If a robot's shoulder overruns its range, this block on the turning disc must strike a fixed, padded pin and stop the arm. The pad is 41 mm across and runs on a 172 mm radius; its axis is parallel to the shoulder's, and it covers the space from 3 to 29 mm in front of the disc. The pin bends at about 25 kN, which is the most that the block must take.

The disc is 6061 aluminium, 19 mm thick here, and may be recessed by up to 5 mm. Between a reducer flange of 147 mm radius and the disc's rim at 195 mm, the space is free to 35 mm in front of the disc. Two blocks per robot make 600 a year; they stand in solvent mist and take a blow only in a crash.

A blow of 25 kN along the disc shouldn't rest on screws alone, so the block is let 5 mm into the disc and pushes on the pocket's end. It is milled from C45 bar and zinc plated.

It is 20 mm wide, 60 mm long and 26 mm high, and meets the pad with its narrow end. Standing 21 mm out of the disc, it overlaps the pad by 18 mm. Counting its rounded corners, the 20 by 5 mm contact in the pocket sees 25,000 / 100 = 250 MPa if friction takes nothing. That is close to the aluminium's yield, so the friction under the screws is a needed reserve.

Two M8 screws, 32 mm apart along the block, hold it down against tipping. Their heads sit in counterbores 9 mm deep. The 6.5 mm corner radii let an ordinary end mill cut the matching pocket.

CAD program (CadQuery, mm):

```python
"""Stop dog. Sunk into the shoulder disc, it meets the shoulder's stop pin end on; its pocket takes the blow.
z = 0 is the pocket's floor, 5 mm below the disc's face, and z points out of the disc"""

import cadquery as cq

CLEARANCE = 9  # M8
HEAD = 13

DOG, DOG_SCREWS = (20, 60, 26), [(0, -16), (0, 16)]

result = (
    cq.Workplane("XY")
    .box(*DOG, centered=(True, True, False))
    .edges("|Z")
    .fillet(6.5)
    # screw holes
    .faces(">Z")
    .workplane(origin=(0, 0, DOG[2]))
    .pushPoints(DOG_SCREWS)
    .cboreHole(CLEARANCE, HEAD + 1, 9)
)
```
